Under a kettle's lid we want a skirt that guides it in the neck and houses its catch spring. Zero is the ledge that the lid rests on; the axis is the kettle's.

The neck is 85 mm in bore and 7 mm deep, with a rounded lower edge. The lid's rolled rim holds a flange 0.4 mm thick, between 0.5 and 0.9 mm above zero, inside a diameter of 95 mm. The spring's flat bar, 88 x 20 mm, rests on that flange. At each end a catch, 5 mm wide, reaches outward to 43.2 mm from the axis and down to 15 mm below zero. The catches must move in and out freely, and their tips should be out of reach.

The lid lifts 25 mm straight up, then leaves sideways. People pull it off crooked, and it mustn't jam. Little steam should escape. Conditions are boiling water and descaler. Annual quantity 100,000.

Leakage wants a close fit and crooked pulling wants a loose one, so the skirt has both. Through the neck it is 84.2 mm across, with 0.4 mm of room all round. Below the neck it tapers by 1.3 mm on the radius, and a tilted lid finds space.

It is drawn from 0.4 mm 304, to suit the rolled rim. The flange reaches 94.6 mm. The skirt is 19 mm deep: that covers the catches' tips by about 4 mm and still comes clear of the ledge within the 25 mm lift. Its lower edge turns inward to a 74 mm opening, which stiffens the wall and keeps a raw edge away from the neck.

Two opposite windows, 6 mm wide, run from 2.5 to 16 mm below the ledge. They give each catch 0.5 mm on either side and are pierced after drawing, so they keep their shape.

The part in FreeCAD (millimetres):

```python
"""Lid skirt."""

import math

import FreeCAD as App
import Part
from FreeCAD import Vector

NECK_H = 7
LID_D = 96
LID_T = 0.5
SKIRT_T = 0.4
SKIRT_D = 84.2
SKIRT_H = 19
SKIRT_TAPER = 1.3
SKIRT_BORE = 74
WINDOW_W, WINDOW_TOP, WINDOW_LOW = 6, -2.5, -16  # in the skirt, for the spring's catches


def side(corners, shift):
    """Points of a rounded line shifted to its left: its start, three for each arc, its end.

    The line runs through corners (x, z, radius), and starts and ends along +x.
    """
    points = [Vector(corners[0][0], 0, corners[0][1] + shift)]
    for before, corner, after in zip(corners, corners[1:], corners[2:]):
        p = Vector(corner[0], 0, corner[1])
        u = (Vector(before[0], 0, before[1]) - p).normalize()
        v = (Vector(after[0], 0, after[1]) - p).normalize()
        radius, half_angle = corner[2], u.getAngle(v) / 2
        middle = (u + v).normalize()
        centre = p + middle * (radius / math.sin(half_angle))
        reach = radius / math.tan(half_angle)
        turn = 1 if v.cross(u).y < 0 else -1  # 1 to the left
        for spoke in (p + u * reach - centre, middle * -1, p + v * reach - centre):
            points.append(centre + spoke.normalize() * (radius - turn * shift))
    points.append(Vector(corners[-1][0], 0, corners[-1][1] + shift))
    return points


def band(line, t):
    """The section of sheet, t thick, about its middle line."""
    right, left = side(line, -t / 2), side(line, t / 2)[::-1]
    edges = []
    for points, following in ((right, left), (left, right)):
        start = points[0]
        for i in range(1, len(points) - 1, 3):
            edges.append(Part.makeLine(start, points[i]))
            edges.append(Part.Arc(points[i], points[i + 1], points[i + 2]).toShape())
            start = points[i + 2]
        edges.append(Part.makeLine(start, points[-1]))
        edges.append(Part.makeLine(points[-1], following[0]))
    return Part.Face(Part.Wire(edges))


def round_wall(line, t):
    """A round pressing from the middle line of its sheet."""
    return band(line, t).revolve(Vector(0, 0, 0), Vector(0, 0, 1), 360)


def skirt_line():
    """Close in the neck, and tapered below it, so that a tilted lid doesn't wedge."""
    half = SKIRT_T / 2
    r, top, low = SKIRT_D / 2 - half, LID_T + half, half - SKIRT_H
    return [(SKIRT_BORE / 2, low, 0), (r - SKIRT_TAPER, low, 2.5), (r, 1 - NECK_H, 20), (r, top, 1.2), (LID_D / 2 - LID_T - half, top, 0)]


def window():
    box = Part.makeBox(
        2 * SKIRT_D, WINDOW_W, WINDOW_TOP - WINDOW_LOW, Vector(-SKIRT_D, -WINDOW_W / 2, WINDOW_LOW)
    )
    return box.makeFillet(1, [e for e in box.Edges if e.BoundBox.XLength > SKIRT_D])


result = round_wall(skirt_line(), SKIRT_T).cut(window())
Part.show(result)
```
